We need 200 ribs a year for the station just inboard of a drone's ailerons, one in each wing. The rib supports the skins and holds the aileron's innermost hinge bush, 4.5 mm across and 3 mm long, at 80% of the chord. Here the chord is 272 mm and the wing 26 mm thick, with 0.5 mm skins. In mm behind the leading edge, a 3 mm rod lies in the nose, a spar with caps 8 x 1.5 and a 2 mm web stands at 94, and two strips 1 wide and 3 high run under the upper skin at 136 and 171. The web is slotted from above to half its depth. Hoses and a servo lead with its plug run through along the span. At 4 g the rib gathers 21 N of lift, and the hinge sees at most 15 N.

Loads are small and the shape is flat, so this is 3 mm plywood cut by laser. Unlike a rib behind which an aileron swings, it keeps its full depth past the hinge and closes the end of the fixed trailing edge, all but the last 22 mm. There the skins taper together from 4.6 mm apart, and adhesive has to fill the gap.

The bush sits in a 4.8 mm hole, with room for adhesive so that it can line up on the rod while it cures. About 2.8 mm of wood is left above and below, and 15 N over 4.8 x 3 mm is only 1 MPa.

Notches take the spar caps, and a slot from below halves the rib into the web. Two 1.2 mm notches in the upper edge hold the strips upright.

Three slots 10 mm high lighten the rib and pass hoses and lead. They stop short of the spar and 4 mm from each strip's centre, so the wood stays whole where load enters.

CAD program (build123d, mm):

```python
"""Aileron root rib.

x runs aft from the leading edge at the wing's root, which lies 10.2 mm ahead of this rib's own; y runs up from the root's chord line.
"""

import cmath
import math
from functools import cache
from itertools import pairwise
from typing import NamedTuple
from build123d import *

class Station(NamedTuple):
    """One section of a flying surface."""

    span: float
    lead: float  # leading edge, along the chord
    rise: float  # chord line, across the surface
    chord: float
    thick: float  # share of the chord


class Panel(NamedTuple):
    """A flying surface in its own frame: X along the chord, Y along the span."""

    root: Station
    tip: Station
    camber: float  # share of the chord
    hinge: float  # share of the chord


SKIN = 0.5
PLY, WEB = 3, 2  # plywood of ribs; of webs
GLUE = 0.12
PLAY = 0.2  # across a notch; and at each end of the wing's skins
SEAT = 0.3  # across a bonded seat
FAR = 2000  # beyond everything
WING = Panel(Station(405, 0, 0, 290, 0.095), Station(1200, 56, 33, 192, 0.08), 0.02, 0.8)
ROOT_Y = 100
TIP_Y = WING.tip.span
TIP_CAP = 10
AILERON_Y = 552
KNOTS = (0, 0.015, 0.08, 0.35, 0.92)  # where the aerofoil's arcs are paired, as shares of the chord
INNER_RIB_Y = (172, 233, 294, 355)
OUTER_RIB_Y = (550, 710, 870, 1030)
SPAR_U = 104
CAP_W = 8
CAP_T = 1.5
DOUBLER_T = 0.3  # carbon sheet with its fibres at 45 degrees, inside the inner wing's skins
STRINGER_W, STRINGER_H, STRINGER_SHARES = 1, 3, (0.5, 0.63)  # under the outer wing's upper skin, as shares of the chord
NOSE_ROD_D, NOSE_ROD_U = 3, (2.05, 2.35)  # behind the leading edges' seams: how far aft, at root and tip
BUSH_D = 4.5
TAILPLANE = Panel(Station(0, 0, 0, 157, 0.1), Station(306, 25, 0, 117, 0.1), 0, 0.63)


def patch(xs, ys, radius=0, mode=Mode.ADD):
    """A rectangle between the given limits, in a sketch."""
    with Locations((sum(xs) / 2, sum(ys) / 2)):
        sizes = abs(xs[1] - xs[0]), abs(ys[1] - ys[0])
        RectangleRounded(*sizes, radius, mode=mode) if radius else Rectangle(*sizes, mode=mode)


def about(middle, size):
    return middle - size / 2, middle + size / 2


ALL = (-FAR, FAR)


def arcs(points):
    """Arcs through ends and middles in turn; one that is all but flat is drawn straight."""
    curves = [Edge.make_three_point_arc(*points[k:k + 3]) for k in range(0, len(points) - 2, 2)]
    return [curve if curve.radius < 50000 else Edge.make_line(curve @ 0, curve @ 1) for curve in curves]


def lines(*points):
    return [Edge.make_line(a, b) for a, b in pairwise(map(Vector, points)) if (b - a).length > 1e-6]


@cache
def aerofoil(chord, thick, camber, side, inset):
    """One side of a NACA four-digit section as tangent arcs: ends and middles in turn, then the trailing edge."""

    def point(s):
        mean = camber * (0.8 * s - s * s) / 0.16 if s < 0.4 else camber * (0.2 + 0.8 * s - s * s) / 0.36
        half = 5 * thick * (0.2969 * s**0.5 - 0.126 * s - 0.3516 * s**2 + 0.2843 * s**3 - 0.1036 * s**4)
        return complex(chord * s, chord * (mean + side * half) + side * SKIN * s)

    def unit(v):
        return v / abs(v)

    knots = [(point(s), unit(point(s + 1e-4) - point(s - 1e-4)) if s else side * 1j) for s in KNOTS]
    nodes = knots[:1]
    for (a, p), (b, q) in pairwise(knots):
        along, spread = ((b - a) * (p + q).conjugate()).real, abs(p - q) ** 2
        arm = (math.sqrt(along**2 + spread * abs(b - a) ** 2) - along) / spread
        nodes += [((a + b + arm * (p - q)) / 2, unit(b - a - arm * (p + q))), (b, q)]
    points = nodes[:1]
    for (a, p), (b, q) in pairwise(nodes):
        points += [((a + b) / 2 - 0.5j * (b - a) * math.tan(cmath.phase(q / p) / 4), unit(b - a)), (b, q)]
    return [a - side * 1j * p * inset for a, p in [*points, (point(1), 1)]]


def share(panel, span):
    """How far out a section lies: 0 at the root and inboard of it, 1 at the tip."""
    return max(span - panel.root.span, 0) / (panel.tip.span - panel.root.span)


def profile(panel, span, side, inset=0):
    """Points of the upper (1) or lower (-1) side at that span."""
    t = share(panel, abs(span))
    root, tip = ([complex(s.lead, s.rise) + p for p in aerofoil(s.chord, s.thick, panel.camber, side, inset)] for s in panel[:2])
    return [Vector((p := a + (b - a) * t).real, span, p.imag) for a, b in zip(root, tip)]


def side_edges(points):
    return arcs(points[:-1]) + lines(*points[-2:])


def height(panel, span, u, side, inset=0):
    """Height of one side at u along the chord."""
    points = profile(panel, span, side, inset)
    k = 2 * sum(p.X < u for p in points[2:-2:2])
    arc = Edge.make_three_point_arc(*points[k:k + 3])
    centre = arc.arc_center
    return centre.Z + math.copysign(math.sqrt(arc.radius**2 - (u - centre.X) ** 2), points[k + 1].Z - centre.Z)


def middle(panel, span, u):
    return (height(panel, span, u, 1) + height(panel, span, u, -1)) / 2


def section(panel, span, inset=0, first=0):
    """The closed section. An inner one ends before the trailing edge, and may start at a later knot."""
    upper, lower = (profile(panel, span, side, inset)[4 * first:] for side in (1, -1))
    if inset > 0:
        return arcs(upper[:-1]) + lines(upper[-2], lower[-2]) + arcs(lower[-2::-1]) + lines(lower[0], upper[0])
    return side_edges(upper) + lines(upper[-1], lower[-1], lower[-2]) + arcs(lower[-2::-1])


def rib_face(panel, span, inset=SKIN + GLUE):
    """The room between the skins, drawn with the chord to the right."""
    return Plane.XZ.offset(-span).to_local_coords(Face(Wire(section(panel, span, inset))))


def hinge(panel, span):
    """A point of the hinge's axis, and the radius of the control surface's nose there."""
    ends = []
    for s in panel[:2]:
        u = s.lead + panel.hinge * s.chord
        ends.append((u, middle(panel, s.span, u), (height(panel, s.span, u, 1) - height(panel, s.span, u, -1)) / 2))
    u, w, radius = (a + (b - a) * share(panel, abs(span)) for a, b in zip(*ends))
    if panel is TAILPLANE:
        u = ends[0][0]  # one straight hinge for both halves of the elevator
    return Vector(u, span, w), radius


def flat(sketch, thickness):
    with BuildPart() as plate:
        extrude(sketch, amount=thickness, dir=(0, 0, 1))
    return plate.part


def nose_line(panel, span):
    """A point on the axis of the rod behind the leading edge."""
    root, tip = NOSE_ROD_U
    return profile(panel, span, 1)[0] + Vector(root + (tip - root) * share(panel, span), 0, 0)


def cut_for_nose_rod(panel, span):
    patch((-FAR, nose_line(panel, span).X + NOSE_ROD_D / 2 + 2 * GLUE), ALL, mode=Mode.SUBTRACT)


SKIN_Y = (ROOT_Y + PLAY, TIP_Y - TIP_CAP - PLAY)
BOX_Y = (SKIN_Y[0], INNER_RIB_Y[-1] + PLY / 2)
MID_HINGE_Y = OUTER_RIB_Y[2]


def cove(span, radii, more=0):
    """The point that lies so many nose radii, and more, ahead of the aileron's hinge."""
    centre, radius = hinge(WING, span)
    return centre - Vector(radii * radius + more, 0, 0)


def lining(span):
    """How far under the wing's surface the spars begin."""
    return SKIN + GLUE + (DOUBLER_T + GLUE) * (span <= BOX_Y[1])


def cap_faces(span, side):
    """Heights of a spar cap's outer and inner face."""
    outer = side * min(side * height(WING, span, u, side, lining(span)) for u in about(SPAR_U, CAP_W))
    return outer, outer - side * CAP_T


def stringer_top(part, span):
    """A point on the upper edge of the stringer that lies at that part of the chord."""
    root, tip = (Vector(u := s.lead + part * s.chord, s.span, height(WING, s.span, u, 1, SKIN + GLUE)) for s in WING[:2])
    return root + (tip - root) * share(WING, span)


def rib(span, holes):
    """A rib with notches for the spar, and slots: from, to and height."""
    with BuildSketch() as plate:
        add(rib_face(WING, span))
        cut_for_nose_rod(WING, span)
        for side in (-1, 1):
            patch(about(SPAR_U, CAP_W + PLAY), (cap_faces(span, side)[1] - side * GLUE, side * 100), mode=Mode.SUBTRACT)
        patch(about(SPAR_U, WEB + PLAY), (-100, middle(WING, span, SPAR_U) + GLUE), mode=Mode.SUBTRACT)
        for front, rear, high in holes:
            with Locations(((front + rear) / 2, middle(WING, span, (front + rear) / 2))):
                SlotOverall(rear - front, high, mode=Mode.SUBTRACT)
    return plate.sketch


span = OUTER_RIB_Y[0]

lead = profile(WING, span, 1)[0].X
slot = round((height(WING, span, 186, 1) - height(WING, span, 186, -1)) * 0.55)
centre, radius = hinge(WING, span)
first, second = (stringer_top(part, span) for part in STRINGER_SHARES)
with BuildSketch() as plate:
    add(rib(span, [(lead + 22, 90, slot), (116, first.X - 4, slot), (first.X + 4, second.X - 4, slot)]))
    for top in (first, second):
        patch(about(top.X, STRINGER_W + PLAY), (top.Z - STRINGER_H - GLUE, FAR), mode=Mode.SUBTRACT)
    if span == MID_HINGE_Y:
        patch((cove(span, 0.6).X, FAR), ALL, mode=Mode.SUBTRACT)
        with Locations((centre.X, centre.Z)):
            Circle(radius - 0.3)
    elif span > AILERON_Y:
        patch((cove(span, 1, 1.5 + WEB + GLUE).X, FAR), ALL, mode=Mode.SUBTRACT)
    with Locations((centre.X, centre.Z)):
        Circle((BUSH_D + SEAT) / 2, mode=Mode.SUBTRACT)

result = flat(plate.sketch, PLY)
```
